Needed: 60 a year of the hollow rotor shaft for a robot joint. It turns at up to 2,525 rpm and carries 2.4 N m when the brake holds.

Distances run forward from the rear face of the front bearing:
- Ball bearings 25 × 37 × 7 at 0 to 7 and −39.7 to −32.7 mm. Their inner rings are 28.8 mm outside and are pressed on.
- Magnet rotor, 30 mm bore, bonded, from −30.5 to −5.5.
- Reducer cam from 19.5 to 30.5, and brake disc from −49.5 to −46.5. Both have a 24 mm bore with a flat 11.2 mm from the axis. The cam is also bonded, which holds it endways.
- Encoder hub, 24 mm bore, from the shaft's rear end at −64.2 to −59.2, with a set screw.
- A 17 mm tube turns inside at another speed. At the rear it runs in a bush 17 × 19 × 8.

The joint is dry inside, apart from reducer grease.

Each neighbour goes on from one end, so the diameters step down from the middle: 30 mm under the rotor, 25 at the bearings, 24 at both ends. That makes it a turned part. I use 42CrMo4 because the wall gets thin. Over the bush, the flat leaves only 1.7 mm.

The 18 mm bore clears the turning tube by 0.5 mm all round. At the rear it opens to a press seat for the bush, 8 mm deep.

Shoulders of 28.8 mm stop the bearings, level with the outside of their inner rings. The rotor seat is 0.06 mm under size to leave room for adhesive.

One flat at each end drives cam and brake disc, so there are no keyways in the thin wall. The rear flat also takes the encoder's set screw, whose burr then can't jam the hub.

The model, in build123d:

```python
"""Large motor shaft. Z runs forward along its axis; the brief's datum, the rear face of the front bearing, is at z = 32.5."""

from functools import cache
from types import SimpleNamespace as Sizes
from build123d import *

SLIP, BOND, PRESS = 0.02, 0.06, 0.012  # play of a slip fit and of a bonded seat; interference of a bearing or bush
SEAM_GAP = 1
WAVE = Sizes(room=1.3, high=1.6)  # a wave washer preloads the motor's bearings through the rear one, whose outer ring slides
LARGE = Sizes(name="Large", d=120, wall=5, out=68, side=72.5, port=116, rim=-48, top=-78, edge=7, blend=4,
              socket=104, throat=100, spigot=12, band=10.5, seam_screw=4, seam_long=12, seam_at=5.5, screws=8,
              # the inside, from the reducer to the cap
              ring=(26, 35), reducer=(41, 56), reducer_circle=102, reducer_long=30, output=92, output_circle=77, flex=61,
              reducer_screws=12, output_screws=16, output_start=11.25, input_pilot=90, output_pilot=68,
              web=6, output_long=12, case=88, pillar_circle=82, stator=(76, 46, 0, 29), case_end=-4.5, plate=5.5,
              seal=(112, 6), wave=(31, 36.5, 0.4), preload=55,
              bearing=(25, 37, 7), lip=1.5, shaft_bore=18, shaft_end=24, flats=22.4, rotor_seat=30, bush=(17, 19, 8),
              brake=(70, 16, 3), pillar=22, code=56, code_track=24.3, tube=(17, 14), board=88, board_hole=20,
              lead=(34.5, 4.2), lead_slot=6, wire=3.3, plug=(5.5, 7), plug_hole=2.4, twins_at=36.5, motor_at=39,
              rated=87, peak=200, speed=150)
SMALL = Sizes(name="Small", d=78, wall=4, out=53, side=49.5, port=75, rim=-33, top=-56, edge=5, blend=3,
              socket=66, throat=62, spigot=9, band=8, seam_screw=3, seam_long=10, seam_at=4, screws=8,
              # the inside, from the reducer to the cap
              ring=(20, 27), reducer=(32, 44), reducer_circle=64, reducer_long=25, output=54, output_circle=44, flex=36,
              reducer_screws=8, output_screws=8, output_start=0, input_pilot=48, output_pilot=38,
              web=4, output_long=10, case=58, pillar_circle=52, stator=(46, 27, 4, 23), case_end=-0.5, plate=3.5,
              seal=(72, 4), wave=(21, 25.5, 0.3), preload=35,
              bearing=(17, 26, 5), lip=1, shaft_bore=11, shaft_end=16.4, flats=15.2, rotor_seat=21, bush=(10, 12, 6),
              brake=(44, 11, 2), pillar=18, code=30, code_track=11.24, tube=(10, 8), board=59, board_hole=12,
              lead=(20.2, 2.5), lead_slot=4, wire=2.2, plug=(4, 6), plug_hole=1.5, twins_at=22, motor_at=25,
              rated=10, peak=35, speed=180)
TOP_PILLAR = 18
BOARD_T = 1.6
PILOT, PILOT_PLAY = 3, 0.3  # depth of the reducer's two centring recesses, and the room at their floors
CODE = Sizes(gap=1.3, thick=2, hub=5, wall=4, lip=1, screw_angle=160)
for m in (LARGE, SMALL):
    m.bore, m.face = m.d - 2 * m.wall, m.out - SEAM_GAP
    m.front_bearing = m.reducer[0] - m.lip - m.bearing[2]
    m.plate_back = m.case_end - m.plate
    m.rear_bearing = m.plate_back + m.lip + WAVE.room
    m.seal_seat = m.face - 0.5 - m.seal[1]
    m.pillar_foot = m.plate_back - m.brake[2]
    m.board_front = m.pillar_foot - m.pillar
    m.board_back = m.board_front - BOARD_T
    m.shaft_back = m.board_front + CODE.gap + CODE.thick
    m.tube_end = m.board_back - CODE.gap - CODE.thick - CODE.hub
    m.tube_seat, m.flange_foot = m.tube[0] + 1, m.face - PILOT + PILOT_PLAY
    m.cap_foot = m.board_back - TOP_PILLAR


def section(*corners):
    """Half section for a revolve about Z, from corners (diameter, z) or (diameter, z, chamfer)."""
    spots, points = [Vector(c[0] / 2, c[1]) for c in corners], []
    for k, corner in enumerate(corners):
        here, neighbours = spots[k], (spots[k - 1], spots[(k + 1) % len(spots)])
        points += [here + (other - here).normalized() * corner[2] for other in neighbours] if len(corner) > 2 else [here]
    with BuildSketch(Plane.XZ) as half:
        Polygon(*points, align=None)
    return half.sketch


def race_split(bearing):
    return round(bearing[0] + 0.32 * (bearing[1] - bearing[0]), 1)


def shaft_ends(m):
    """From and to of the shaft's two ends with flats: brake and encoder behind, wave generator in front."""
    return (m.shaft_back, m.plate_back), (m.reducer[1] - 4, m.face - PILOT - 1)


def motor_shaft(m):
    journal, end, (rear, front) = m.bearing[0] + PRESS, m.shaft_end - 2 * SLIP, shaft_ends(m)
    rear_shoulder, bush, bush_end = m.rear_bearing + m.bearing[2], m.bush[1] - PRESS, m.shaft_back + m.bush[2]
    with BuildPart() as shaft:
        revolve(section((m.shaft_bore, bush_end), (bush, bush_end), (bush, rear[0], 0.3),
                        (end, rear[0], 0.3), (end, rear[1]), (journal, rear[1] + 0.5), (journal, rear_shoulder),
                        (race_split(m.bearing), rear_shoulder), (m.rotor_seat - BOND, rear_shoulder + 1), (m.rotor_seat - BOND, m.front_bearing - 1),
                        (race_split(m.bearing), m.front_bearing), (journal, m.front_bearing), (journal, front[0] - 0.5), (end, front[0]),
                        (end, front[1], 0.3), (m.shaft_bore, front[1])), Axis.Z)
        for z0, z1 in (rear, front):
            with Locations((m.flats / 2 - SLIP, 0, z0)):
                Box(3, m.shaft_end, z1 - z0, align=(Align.MIN, Align.CENTER, Align.MIN), mode=Mode.SUBTRACT)
    return shaft.part


@cache
def make_large_motor_shaft():
    return motor_shaft(LARGE)


result = make_large_motor_shaft()
```
